Two 15 mm stainless steel shafts meet end to end in the wall of a freezer, one at -30 °C and the other at room temperature, with 10 mm between their ends. This part passes the turning from one to the other while conducting little heat. Each shaft has a 5 mm cross pin, 28 mm long; the pins are 34 mm apart along the axis and at right angles to each other. The cold shaft arrives sideways with its mechanism, so the joint must close by sliding 42 mm along the axis. The shafts may be 1.5 mm out of line. The way through the wall is 36 mm across at its narrowest. Torque reaches 1,200 N mm, by hand; 400 pieces a year.

Heat decides the material. Between the pins a solid 15 mm stainless steel shaft would leak about 5 W at 60 K difference. An acetal sleeve leaks 0.3 x 550 mm² / 34 mm x 60 K, about 0.3 W.

I turn it to 32 mm diameter and 50 mm length, which leaves 2 mm all round in the wall. The 18 mm bore gives each shaft 1.5 mm of radial room, so the sleeve floats on the two crossed pins and takes up the offset.

One pin sits in a 5.1 mm cross hole, 8 mm from the cold end. At the other end a 5.1 mm slot, 10.8 mm deep, is open to the face, so it slides over the second pin as the mechanism moves in.

Each pin bears on 5 mm of wall either side, at a mean radius of 11.5 mm: 1,200 / 23 = 52 N, or 2 MPa. Acetal takes that easily, and it runs on the steel pins without grease.

The part in build123d (millimetres):

```python
"""Coupling. Floats on the two shafts' crossed pins, which takes up 1.5 of offset, and keeps their heat apart."""

from build123d import *

BOND = 0.03
X, Y, Z = Vector(1, 0, 0), Vector(0, 1, 0), Vector(0, 0, 1)
CRANK_SHAFT = 15
CROSS_PIN = 5
COUPLING = 50


def seats(way, at, points):
    """Places on the plane at that distance along an axis, each facing that way."""
    axis = [abs(c) for c in way].index(1)
    return [Plane((*p[:axis], at, *p[axis:]), z_dir=way).location for p in points]


def holes(d, depth, places):
    with Locations(*places):
        Hole(d / 2, depth)


def turned(*points):
    """Revolves an outline of (radius, z) about z."""
    revolve(Plane.XZ * Face(Wire.make_polygon(points)), Axis.Z)


def shaft(start, *steps, edge=0.5):
    """Steps of (diameter, end) along z, with both ends chamfered."""
    ends = [start, *(z for _, z in steps)]
    line = [(d / 2, z) for (d, _), a, b in zip(steps, ends, ends[1:]) for z in (a, b)]
    (r0, z0), (r1, z1) = line[0], line[-1]
    turned((0, z0), (r0 - edge, z0), (r0, z0 + edge), *line[1:-1], (r1, z1 - edge), (r1 - edge, z1), (0, z1))


def cross_hole(z, d, way=X, play=BOND):
    holes(CROSS_PIN + play, d, seats(way, d / 2, [(0, z)]))


with BuildPart() as coupling:
    shaft(0, (32, COUPLING))
    holes(CRANK_SHAFT + 3, COUPLING, seats(-Z, 0, [(0, 0)]))
    cross_hole(8, 32, Y, 0.1)
    with Locations((0, 0, COUPLING)):
        Box(40, CROSS_PIN + 0.1, 21.6, mode=Mode.SUBTRACT)

result = coupling.part
```
